The arm of a toy claw is closed by this outboard shell, which must fit by hand without tools over a cylinder and its moving rod. From the hub's axis (behind, up) and the seam, the inner half has six 8 mm wide windows in its rim, their catching edges 3.75 below the seam, at (-68, -77), (-54.5, -52), (-30, -21), (33, -61.5), (1, -96) and (-9, 26). Over each window a tongue 7.6 mm wide stands 2.6 mm out of the rim, to keep the halves from sliding. The cylinder, 16 mm thick and reaching 65 behind the hub's axis, lies 79 below the hub and 5.5 outboard, with a 21 mm cap from -1.6 to 9 that thrusts back with 75 N, shared with the inner half; ahead of it an 8 mm spring and a block reaching 13.3 outboard travel 15 mm, to be seen but not touched. A hub disc with a 19.6 mm spigot sits 8 outboard of the seam, and 60,000 shells a year are needed.

Closing by hand means snaps. Six ABS tabs, 1.1 mm thick, bend 0.57 mm over a free length of 6.6 mm: 1.5 × 1.1 × 0.57 / 43.6 = 2.2% strain. Notches cut 2.8 mm into the wall beside them give that length.

The pod is 15.5 mm deep, which leaves 0.4 mm over the moving block. The cylinder's cap reaches 16 mm out and would not fit under that face. So only there the shell swells into a round band of 12.5 mm radius, and the rest of the arm stays slim.

A rib behind the cap takes its share of the thrust.

A window shows the rod at work. A 5 mm high bar runs across it in front of the spring, to keep fingers off; this is to be checked with a finger probe. The openings above and below the bar are each 5.5 mm high. One of 9 mm would let the 8.6 mm probe for children over three in to the spring and the block; into 5.5 mm its round tip sinks only 4.3 - √(4.3² - 2.75²) = 1.0 mm, and the wall is 1.8 mm thick.

The hub ring is 8 mm deep with a 20 mm bore for the disc's spigot. Each tab needs a small slide.

The part in build123d (millimetres):

```python
"""Left outer strut. x runs to the rear, y up and z outboard from the seam; the hub's axis stands at x = 7, y = 105."""

import math
from build123d import *

WALL, DRAFT, PLAY = 1.8, 1, 0.2
TAB_WIDTH, TAB_LENGTH, TAB_NOSE, TAB, TAB_NOTCH, BARB = 8, 5, 1.2, 1.1, 2.8, 0.5  # snap tabs
HUB_X, HUB_Z, HUB_R, STRUT_Y = 7, 105, 27.5, 62
GRIP_Z, MASTER_Y = 26, 67.5
MASTER_X = 7
BARREL_D = 16
CAP_WALL = 1.6
CAP_SKIRT = 9
SEAT_R, RIB = BARREL_D / 2 + 0.3, 1.4
RING_DEPTH = 8
STRUT_DEPTH = 5
POD_DEPTH = 15.5
STRUT = [(-55, 36), (-53, 48, 6), (-31, 67, 45), (-17.5, 96), (13, 96), (11, 73, 14), (4, 65), (-3, 61), (-10, 54, 10), (-13, 36)]
POD = [(-61, 14, 4), (-55, 8), (-51.5, 7.5), (-45.5, 0, 3), (-37, 0, 3), (-30, 8), (36, 9, 4), (41, 19), (46, 19), (46, 33), (50, 37), (50, 45, 3),
       (20, 40.5, 60), (-20, 42.5, 200), (-61, 41, 4)]
STRUT_BLADES = [[(-20, 73), (-6, 76.5), (1, 80), (-16, 92)],
                [(-42, 43), (-36, 43), (-22, 60), (-6, 64), (4, 67), (10, 75), (-4, 69.5), (-24, 65)],
                [(-28, 43), (-13.5, 43), (-11.6, 53.4), (-5.4, 60), (-12, 59), (-21, 54)]]
STRUT_TABS = [((-61, 28), 180, POD_DEPTH), ((-47.5, 52.75), 130.8, STRUT_DEPTH), ((-23.1, 84), 155, STRUT_DEPTH), ((40, 43.5), 98.5, POD_DEPTH), ((8, 8.6), -89, POD_DEPTH),
              ((HUB_X - HUB_R * math.sin(math.radians(20)), HUB_Z + HUB_R * math.cos(math.radians(20))), 110, RING_DEPTH)]
POD_WINDOW = [(-53, 18, 2), (3, 18), (3, 34), (-53, 34, 3)]
POD_FOOT = [(-56, 16.5), (-36, 16.5), (-32.5, 8.5), (-38, 2), (-43.5, 2)]
POD_ARROW, POD_DIMPLE = [(34.5, 35.5), (44, 35.5), (41, 27.5)], ((-55.6, 36.8), (-53.8, 37.6), 2.2)
BAND_XS, BAND_R, BAND_HALF, BAND_FLOOR, GUARD, HUB_BORE = (3, 32), 12.5, 11.4, 13.2, 5, 20
MASTER_DEPTH = MASTER_Y - STRUT_Y
POD_RIBS = (MASTER_X - CAP_WALL - PLAY - RIB, MASTER_X + CAP_SKIRT + PLAY)
CUT = Mode.SUBTRACT
SKIN_THEN_ROOM = ((0, Mode.ADD), (WALL, CUT))


def outline(corners, inset=0.0, least=0.0):
    """A sketch through corners (x, y) or (x, y, radius), set in by inset. A radius that would shrink below least is left sharp."""
    points = [Vector(c[0], c[1]) for c in corners]
    sense = math.copysign(1, sum(a.cross(b).Z for a, b in zip(points, points[1:] + points[:1])))
    ends = []
    for k, corner in enumerate(corners):
        come, go = (points[k] - points[k - 1]).normalized(), (points[(k + 1) % len(points)] - points[k]).normalized()
        turn = math.atan2(come.cross(go).Z, come.dot(go))
        at = points[k] + Vector(0, 0, sense).cross(come + go) * (inset / (1 + come.dot(go)))
        r = corner[2] - inset * math.copysign(1, turn * sense) if len(corner) > 2 else 0
        if r > least + 0.1:
            run = r * math.tan(abs(turn) / 2)
            ends.append((at - come * run, at + (go - come).normalized() * (r / math.cos(turn / 2) - r), at + go * run))
        else:
            ends.append((at,))
    edges = []
    for here, there in zip(ends, ends[1:] + ends[:1]):
        if len(here) == 3:
            edges.append(Edge.make_three_point_arc(*here))
        if (there[0] - here[-1]).length > 1e-5:
            edges.append(Edge.make_line(here[-1], there[0]))
    return Face(Wire(edges))


def box(x0, x1, y0, y1, r=0):
    return [(x, y, r)[:3 if r else 2] for x, y in ((x0, y0), (x1, y0), (x1, y1), (x0, y1))]


def flip(corners):
    return [(x, -y, *r) for x, y, *r in corners]


def slot(a, b, width):
    """Corners of a round-ended slot between two centres."""
    a, b = Vector(*a), Vector(*b)
    along = (b - a).normalized() * width / 2
    across = Vector(-along.Y, along.X)
    return [(p.X, p.Y, width / 2) for p in (a - along - across, b + along - across, b + along + across, a - along + across)]


def drafted(sketch, z0, z1, angle):
    """The sketch, true at z0, extruded to z1 with its sides leaning in by angle."""
    solid = Solid.extrude(Pos(0, 0, z0) * sketch, (0, 0, z1 - z0))
    if not angle:
        return solid
    sides = [f for f in solid.faces() if abs(f.normal_at().Z) < 0.5]
    return solid.draft(sides, Plane((0, 0, z0), z_dir=(0, 0, z1 - z0)), angle)


def prism(corners, z0, z1, draft=DRAFT, edge=0.0, wall=0.0):
    """A drafted extrusion with a chamfer of edge round its far face. With wall: the room inside it."""
    way = math.copysign(1, z1 - z0)
    z1, edge = z1 - way * wall, max(edge - 0.6 * wall, 0)
    lean = (abs(z1 - z0) - edge) * math.tan(math.radians(draft))
    solid = drafted(outline(corners, wall, max(lean, 0) + edge), z0, z1 - way * edge, draft)
    return solid.fuse(drafted(outline(corners, wall + lean, edge), z1 - way * edge, z1, 45)) if edge else solid


def pad(corners, z0, z1, mode=Mode.ADD, on=Plane.XY, twin=False, **shape):
    """Adds or cuts a prism; twin: and its like on the other side of y = 0."""
    add([on * prism(c, z0, z1, **shape) for c in ([corners, flip(corners)] if twin else [corners])], mode=mode)


def pin(at, d, z0, z1, draft=0.5):
    """A round of diameter d at z0 that tapers toward z1."""
    length, plane = abs(z1 - z0), Plane((*at, z0), x_dir=(1, 0, 0), z_dir=(0, 0, z1 - z0))
    return Solid.make_cone(d / 2, d / 2 - length * math.tan(math.radians(draft)), length, plane) if draft else Solid.make_cylinder(d / 2, length, plane)


def posts(places, d, z0, z1, mode=Mode.ADD, on=Plane.XY, draft=0.5):
    add([on * pin(at, d, z0, z1, draft) for at in places], mode=mode)


def holes(places, d, z0, z1, on=Plane.XY, draft=0.0):
    posts(places, d, z0, z1, CUT, on, draft)


def tab_frame(at, facing):
    """On a shell's outer wall at the seam, with x pointing outward."""
    return Plane((*at, 0), x_dir=(math.cos(math.radians(facing)), math.sin(math.radians(facing)), 0))


def snap_tab(at, facing, root):
    """A tab that grows from the skin at root and hooks into a window of the other shell. It bends from the top of the wall's notch, by 2.2%."""
    face, catch = -WALL - 0.45, TAB_NOSE - TAB_LENGTH
    side = [(face - 2 * TAB, root), (0.6 - WALL, root), (0.6 - WALL, TAB_NOTCH), (face, TAB_NOTCH), (face, catch), (BARB - WALL, catch),
            (BARB - WALL, catch - 0.3), (face + 0.3, -TAB_LENGTH), (face - 2 * TAB, -TAB_LENGTH)]
    blade = prism(box(face - TAB, 1, 1 - TAB_WIDTH / 2, TAB_WIDTH / 2 - 1), -TAB_LENGTH, root, -0.6)
    return tab_frame(at, facing) * (SIDE * prism(side, -TAB_WIDTH, TAB_WIDTH, 0) & blade)


def tab_way(facing):
    """The side of the mould that a tab's slide draws out to; those of a strut's front edge all leave forward."""
    return 2 if facing > 130 else round(facing / 90) % 4


def tab_passage(at, facing, wall, inner, reach, z0, z1, width=TAB_WIDTH):
    """What a slide sweeps beside a tab, from inner to reach outside the wall."""
    skew = math.tan(math.radians(90 * tab_way(facing) - facing))
    return tab_frame(at, facing) * prism([(x, y + (x + wall) * skew) for x, y in box(inner, reach, -width / 2, width / 2)], z0, z1, 0)


def strut_notch(at, facing, reach=1.0, foot=0.0):
    """It frees a tab from the outer strut's wall, and takes a tongue of the inner strut."""
    return tab_passage(at, facing, WALL, -WALL - 0.45, reach, TAB_NOTCH, foot)


SIDE = Plane.XZ  # sketch in x and z, depth toward -y
MASTER_AXIS = Plane((0, GRIP_Z, MASTER_DEPTH), (0, 1, 0), (1, 0, 0))


def pod_band(wall):
    """The round swelling of the pod over the master cylinder's cap."""
    band = MASTER_AXIS * pin((0, 0), 2 * (BAND_R - wall), BAND_XS[0] - 1, BAND_XS[1] + 1, 0)
    return band & prism(box(*BAND_XS, GRIP_Z - 20, GRIP_Z + 20), BAND_FLOOR - WALL - wall, 22, wall=wall)


hub = [(HUB_X, HUB_Z)]
with BuildPart() as strut:
    for blade in STRUT_BLADES:
        pad(blade, STRUT_DEPTH - 1.5, STRUT_DEPTH + 2.2, draft=3)
    for wall, mode in SKIN_THEN_ROOM:
        posts(hub, 2 * (HUB_R - wall), 0, RING_DEPTH - wall, mode, draft=DRAFT)
        pad(STRUT, 0, STRUT_DEPTH, mode, edge=2, wall=wall)
        pad(POD, 0, POD_DEPTH, mode, edge=1.5, wall=wall)
    # the band lies in a recess of the pod's face
    add(prism(box(BAND_XS[0], BAND_XS[1] + WALL, 0, 50), POD_DEPTH, BAND_FLOOR - WALL) & prism(POD, 0, POD_DEPTH, edge=1.5, wall=WALL / 2))
    pad(box(BAND_XS[0] + 0.3, BAND_XS[1] - 0.2, GRIP_Z - BAND_HALF, GRIP_Z + BAND_HALF), POD_DEPTH, BAND_FLOOR, CUT)
    for wall, mode in SKIN_THEN_ROOM:
        add(pod_band(wall), mode=mode)
    pad(POD_FOOT, POD_DEPTH - 0.6, POD_DEPTH + 1.8, edge=1.2)
    # window on the master rod, with a bar that keeps fingers from its spring: 5.5 stays open above and below it
    window = prism(POD_WINDOW, POD_DEPTH - WALL - 0.1, POD_DEPTH + 0.1, 0)
    guard = prism([(-54, 17), (-40, 17), (-40, GRIP_Z - GUARD / 2), (4, GRIP_Z - GUARD / 2), (4, GRIP_Z + GUARD / 2), (-48, GRIP_Z + GUARD / 2), (-48, 17.5), (-54, 17.5)], 10, 20, 0)
    add(window - guard, mode=CUT)
    crown = MASTER_AXIS * pin((0, POD_DEPTH - 1 - MASTER_DEPTH), GUARD - 0.2, -44, BAND_XS[0] + 1, 0)
    add(crown & prism(box(-43, BAND_XS[0] + 1, 0, 50), POD_DEPTH - 0.5, 20))
    pad(POD_ARROW, POD_DEPTH, POD_DEPTH - 0.8, CUT)
    pad(slot(*POD_DIMPLE), POD_DEPTH, POD_DEPTH - 0.8, CUT, draft=0)
    # the rib behind the cylinder's cap
    rib = prism(box(POD_RIBS[1] - 0.05, POD_RIBS[1] + RIB + 0.05, GRIP_Z - 11, GRIP_Z + 11), 20, MASTER_DEPTH, 0.5)
    add([rib & pod_band(WALL / 2), rib & prism(POD, 0, BAND_FLOOR, wall=WALL / 2)])
    pad(slot((0, -12), (0, 0), 2 * SEAT_R - 0.2), POD_RIBS[1] - 1, 52, CUT, MASTER_AXIS, draft=0)
    holes(hub, HUB_BORE, 0, RING_DEPTH)
    add([strut_notch(at, facing) for at, facing, _ in STRUT_TABS], mode=CUT)
    add([snap_tab(at, facing, depth - WALL + 0.4) for at, facing, depth in STRUT_TABS])

result = strut.part
```
